- Purpose: screws a centrifuge rotor down on its drive spindle, and stays in the rotor when undone.
- Datum: top face of a thrust washer (14 mm outside, 8.1 mm bore, 1 mm thick) inside the rotor. Up is positive.
- Below the washer: 12 mm of rotor with an 8.2 mm hole, then the drive hole. The spindle's thread is M8 × 1.25, right hand. The tip must stand less than 10 mm into the drive hole, so that drive pins engage first.
- Guide bushing: bore 10.1 mm, lower face at +98 mm.
- Retaining ring: for a 10 mm shaft, 1 mm thick, groove 9.6 × 1.1 mm. It must stop the shaft once the thread is free.
- Knob: bore 10.02 mm from +117 to +136 mm, with a 3 mm cross pin at +123 mm.
- Load: 4 N m by hand. Washed, and autoclaved at 121 °C.
- Quantity: 150 a year.

Bushing and knob both want 10 mm, so the shaft is ground 10 mm bar in 303 stainless, left at bar size over most of its length. Only the ends, one groove and a cross hole are cut.

The M8 tip is 21 mm long: 1 mm of washer, 12 mm of rotor and 8 mm standing out, which is 2 mm short of the drive pins. The step from 10 to 8 mm is the clamping shoulder. At 4 N m the pull is about 4 / (0.2 × 0.008) = 2.5 kN, or 76 MPa on the thread's 32.8 mm² core.

The groove starts at +89 mm, so the ring's top lies at +90 mm and meets the bushing after 8 mm of lift, just as the thread comes free. A 3 mm hole at +123 mm takes the knob's pin. Both ends are chamfered, the tip by 1 mm to find the spindle's thread.

CAD program (build123d, mm):

```python
"""Tie-down shaft."""

from build123d import *

HEAD_TOP = 51
FOOT_Z = -116
DRIVE_DEPTH = 48
WEB = 12
DRIVE_TOP = FOOT_Z + DRIVE_DEPTH
WEB_TOP = DRIVE_TOP + WEB
KNOB_Z = 62
SHAFT_D = 10
KNOB_BORE_L = 19
KNOB_PIN_D = 3
KNOB_PIN_Z = 6
TIP_THREAD = 8
TIP_OUT = 8
WASHER_T = 1
BUSH_L = 8
CLIP_T, CLIP_GROOVE, CLIP_SLOT = 1, 9.6, 1.1  # DIN 471 10 x 1
SHAFT_Z, CLIP_Z = WEB_TOP + WASHER_T, HEAD_TOP - BUSH_L - TIP_OUT - CLIP_T
SHAFT_TIP, SHAFT_CLIP, SHAFT_PIN, SHAFT_TOP = (z - SHAFT_Z for z in (DRIVE_TOP - TIP_OUT, CLIP_Z, KNOB_Z + KNOB_PIN_Z, KNOB_Z + KNOB_BORE_L))


def outline(*corners):
    """A closed face through corners (x, y) or (x, y, radius)."""
    with BuildSketch() as sketch:
        Polygon(*[c[:2] for c in corners], align=None)
        for x, y, radius in (c for c in corners if len(c) == 3):
            fillet(sketch.vertices().sort_by_distance((x, y))[0], radius)
    return sketch.sketch


def shaft_section():
    r, tip, groove = SHAFT_D / 2, TIP_THREAD / 2, CLIP_GROOVE / 2
    return outline(
        (0, SHAFT_TIP), (tip - 1, SHAFT_TIP), (tip, SHAFT_TIP + 1), (tip, 0), (r, 0),
        (r, SHAFT_CLIP), (groove, SHAFT_CLIP), (groove, SHAFT_CLIP + CLIP_SLOT), (r, SHAFT_CLIP + CLIP_SLOT),
        (r, SHAFT_TOP - 1), (r - 0.5, SHAFT_TOP), (0, SHAFT_TOP))


with BuildPart() as shaft:
    with BuildSketch(Plane.XZ):
        add(shaft_section())
    revolve(axis=Axis.Z)
    with Locations(Plane.YZ.location * Pos(0, SHAFT_PIN)):
        Hole(KNOB_PIN_D / 2)

result = shaft.part
```
